Below a robotic mower a motor cup moves up and down in a round well, 25 mm in all, as the owner changes the cutting height. This seal closes the gap between them against rain, wet clippings and sap, and must not hinder the movement. Everything is round one vertical axis; z 0 is the well's top edge.

- Well: bore Ø104, fixed. From above a Ø100 ring enters it by 3.8 mm, and the ring's flange stays 1.2 mm above the edge.
- Cup: Ø74, with a neck of Ø71 at its lower end, 5.4 mm high. The neck's lower face travels from z -44 to z -19. From 18 mm above that face, two opposite guide ribs stand out to Ø80.4.
- A ring with a Ø75 bore closes round the neck from below.

The cup doesn't turn. The seal is fitted once and works outdoors for the machine's life. 20,000 a year.

Between cup and well there are only 15 mm, 11.8 mm at the ribs, and the free height changes from about 34 to 9 mm. A flat diaphragm would have to stretch, so I fold the wall instead. Five legs of about 8.4 mm unroll to 42 mm, more than the 34 needed, so the rubber bends and hardly stretches. Closed, five walls of about 1.1 mm stack to less than 6 mm, which fits in 9.

EPDM stands weather and water and stays supple in the cold. The piece is pressed between two mould halves on a mandrel and stripped off it, which a soft, thin wall allows.

Each end has a bead of Ø2.5. The neck with its ring, and the well with its ring, both leave 2 mm, so the beads are squeezed by 20% without clamps or glue. At the top a 1.2 mm flange lies over the well's edge and keeps the seal from slipping down.

CAD program (CadQuery, mm):

```python
"""Bellows. The beads are drawn at their free size.

z is the height over the ground: the well's top edge, z 0 in the brief, lies at z 85 here.
The cup is drawn at a cutting height of 40 mm, with its neck's lower face at z 56, 29 mm under that edge.
"""

import cadquery as cq

CUT = 40
CUP_R = 37
CUP_Z = CUT + 16
WELL_R, WELL_TOP, BELLOWS_T, LIP_GAP = 52, 85, 1.2, 1.2
BEAD_D = 2.5
NECK_R = 35.5
NECK_H = 5.4
DRUM_Z = WELL_TOP + LIP_GAP


def turned(profile):
    """The solid that a profile sweeps about z."""
    return cq.Workplane("XZ").polyline(profile).close().revolve(360, (0, 0, 0), (0, 1, 0))


def bellows_line():
    """The middle of the bellows' wall: up the cup's neck, out under its shoulder, five folds, up the well and over its edge."""
    half = BELLOWS_T / 2
    low, high, lip = CUP_Z + NECK_H - half, WELL_TOP - 5.5, WELL_TOP + LIP_GAP / 2
    folds = [(WELL_R - 2 if k % 2 else CUP_R + 5.5, low + (high - low) * k / 5) for k in range(6)]
    return [(NECK_R + half, CUP_Z + 1.5), (NECK_R + half, low), *folds, (WELL_R - half, high), (WELL_R - half, lip), (WELL_R + 3, lip)]


line, t = bellows_line(), BELLOWS_T
folds, (_, foot), (_, low), (_, high) = line[2:-3], line[0], line[1], line[-3]

bellows = turned([(r - t, z) for r, z in folds] + [(r + t, z) for r, z in folds[::-1]])
neck = turned([(NECK_R, foot), (NECK_R + t, foot), (NECK_R + t, low - t / 2), (folds[0][0] + t, low - t / 2), (folds[0][0] + t, low + t / 2), (NECK_R, low + t / 2)])
rim = turned([(folds[-1][0] - t, high - t / 2), (WELL_R, high - t / 2), (WELL_R, WELL_TOP), (line[-1][0], WELL_TOP), (line[-1][0], DRUM_Z), (WELL_R - t, DRUM_Z), (WELL_R - t, high + t / 2),
              (folds[-1][0] - t, high + t / 2)])
beads = (
    cq.Workplane("XZ")
    .pushPoints([(NECK_R + BEAD_D / 2 - 0.1, foot), (WELL_R - BEAD_D / 2 + 0.1, WELL_TOP - 1.3)])
    .circle(BEAD_D / 2)
    .revolve(360, (0, 0, 0), (0, 1, 0))
)

result = bellows.union(neck).union(rim).union(beads)
```
